The eye joins an actuator's rod to the clevis of a lift platform. Datum: the lower face, which a jam nut presses against; rod axis along z.

- Rod: 3/4-16 UNF male thread, reaching 27.3 mm past the nut.
- Pin: 19.05 mm, across the rod axis, free to turn.
- Clevis gap: 31.75 mm.
- The eye must be able to face any direction round the rod.
- Push 28 kN, pull 21 kN, 30 cycles an hour.
- Workshop air at -20 to +40 °C, with splashes from floor cleaning.
- 400 a year.

A 28 kN push on the pin bore, 28.6 mm long between its chamfers, makes 28,000 / (19.05 x 28.6) = 51 MPa. Beside the pin, a 38.1 mm wide eye leaves 9.5 mm on each side, so a 21 kN pull makes about 35 MPa. C45 carries both without hardening.

The shape is a plain block milled from square bar. A forging die would save little metal on so small a piece at 400 a year.

The eye is 31.6 mm thick, which leaves 0.15 mm in the clevis. The bore is reamed to 19.08 mm for a close turning fit. Its centre stands 58 mm above the nut face, so about 10 mm of solid metal stays between the threaded hole's drill point and the pin. The thread is 31 mm deep and the rod never reaches its end; the jam nut can therefore lock the eye at any angle. The top corners are cut back by 10 mm. Blackening resists rust only while it is oiled.

The part in FreeCAD (millimetres):

```python
"""Rod eye."""

import math
import FreeCAD as App
import Part
from FreeCAD import Vector

INCH = 25.4
POINT = math.tan(math.radians(20)) / 2  # length of a 140 degree drill point, in diameters

ROD_THREAD, ROD_CORE = 19.05, 17.5  # NFPA rod end, 3/4-16 UNF
EYE_W = 1.5 * INCH
EYE_L = 79
EYE_CHAMFER = 10
EYE_EDGE = 1
EYE_PIN_Z = 58
EYE_PIN, EYE_T = 19.08, 31.6  # for the 3/4 in NFPA pivot pin, and the 1.25 in gap of its clevis


def eye_outline():
    x, y = EYE_W / 2, -EYE_T / 2
    points = [
        Vector(-x, y, 0),
        Vector(x, y, 0),
        Vector(x, y, EYE_L - EYE_CHAMFER),
        Vector(x - EYE_CHAMFER, y, EYE_L),
        Vector(-x + EYE_CHAMFER, y, EYE_L),
        Vector(-x, y, EYE_L - EYE_CHAMFER),
    ]
    return Part.Face(Part.makePolygon(points + points[:1]))


def rod_thread():
    r = ROD_THREAD / 2
    return [
        Part.makeCylinder(ROD_CORE / 2, 35),
        Part.makeCone(ROD_CORE / 2, 0, ROD_CORE * POINT, Vector(0, 0, 35)),
        Part.makeCone(r + 0.5, r, 0.5),
        Part.makeCylinder(r, 31),
    ]


def pin_bore():
    r = EYE_PIN / 2
    tools = [Part.makeCylinder(r, EYE_T + 2, Vector(0, -EYE_T / 2 - 1, EYE_PIN_Z), Vector(0, 1, 0))]
    for side in (-1, 1):
        at = Vector(0, side * EYE_T / 2, EYE_PIN_Z)
        tools.append(Part.makeCone(r + 1.5, r, 1.5, at, Vector(0, -side, 0)))
    return tools


part = eye_outline().extrude(Vector(0, EYE_T, 0))
rims = [e for e in part.Edges if abs(abs(e.CenterOfMass.y) - EYE_T / 2) < 1e-4]
part = part.makeChamfer(EYE_EDGE, rims)
for tool in rod_thread() + pin_bore():
    part = part.cut(tool)

result = part.removeSplitter()
Part.show(result)
```
